- End stop for a sliding machine hood of about 0.9 t, pushed by hand at up to 0.3 m/s. Two stops share each blow.
- The hood rolls on square steel rails, 19 mm wide, each on a steel beam. The stop stands on the rail's top face, which is the datum.
- Buffer: polyurethane, 60 mm diameter, 30 thick, with an M10 stud 22 long. It must meet the hood's end post with its centre 168 above the rail.
- Nothing may stick out sideways over the rail by more than 20 mm, apart from the buffer.
- Room along the rail behind the buffer: 90 mm, where the rail ends.
- Chips and oil; people step past it.
- Needed: 24 a year.

This is a short post that is pushed at its top. The hood's energy is 0.5 x 900 x 0.3² = 40 J, 20 J for each stop. If the buffer gives about 15 mm, the force peaks near 3 kN. At 168 above the rail that makes 500 N m at the foot.

Flat bar set on edge takes it easily: 76.2 x 19.05 has 18.4 cm³ along the rail, so 27 MPa. The bar is as wide as the rail, so it stands flush and is welded on all round with no foot plate. The two ends take fillets, but the flush sides leave no corner for one, so the foot's two long edges are bevelled 5 mm at 45° for the weld. Counted only 3 deep, as its root may not fuse fully, the weld along both sides has 5.8 cm³, so 86 MPa without the ends' help.

I saw it 200 long, which just covers the buffer's upper edge at 198. One M10 thread, 25 deep, takes the stud from the end facing the hood. A saw cut, a tapped hole, the two bevels and a rounded top are nearly all the work there is. Left as sawn, the top would have sharp edges at shin height, where people step past, so they are rounded to 2 mm. That leaves the end flat up to 198, just enough for the buffer. The thin bar backs the buffer only along its middle, which is enough for a push by hand.

CAD program (FreeCAD, mm):

```python
"""Hood stop."""

import FreeCAD as App
import Part
from FreeCAD import Vector

WEST = Vector(-1, 0, 0)
PITCH = {4: 0.7, 5: 0.8, 6: 1, 8: 1.25, 10: 1.5, 12: 1.75, 16: 2, 20: 2.5, 24: 3, 30: 3.5}
BUFFER_STUD = 22
TRACK = 19.05
HOOD_STOP, HOOD_BUFFER_Z = (76.2, 200), 168  # the stop's length and height; its buffer meets the hood's stile
FOOT_BEVEL, TOP_ROUND = 5, 2  # for the weld along the flush sides; on the sawn edges at shin height


def facing(at, way):
    """A place whose z axis points the given way: for a screw, out of the face that its head bears on."""
    return App.Placement(at, App.Rotation(Vector(0, 0, 1), way))


def tapped_holes(shape, screws, d, length):
    """Threads for screws of that length, cut two pitches past their tips."""
    depth = length + 2 * PITCH[d]
    hole = Part.makeCylinder(d / 2, depth, Vector(0, 0, -depth))
    return shape.cut([hole.transformed(screw.toMatrix()) for screw in screws])


HOOD_BUFFER = facing(Vector(-HOOD_STOP[0] / 2, 0, HOOD_BUFFER_Z), WEST)

stop = Part.makeBox(HOOD_STOP[0], TRACK, HOOD_STOP[1], Vector(-HOOD_STOP[0] / 2, -TRACK / 2, 0))
stop = stop.makeChamfer(FOOT_BEVEL, [edge for edge in stop.Edges if edge.CenterOfMass.z < 1 and abs(edge.CenterOfMass.x) < 1])
stop = stop.makeFillet(TOP_ROUND, [edge for edge in stop.Edges if edge.CenterOfMass.z > HOOD_STOP[1] - 1])
stop = tapped_holes(stop, [HOOD_BUFFER], 10, BUFFER_STUD)

result = stop
Part.show(result)
```
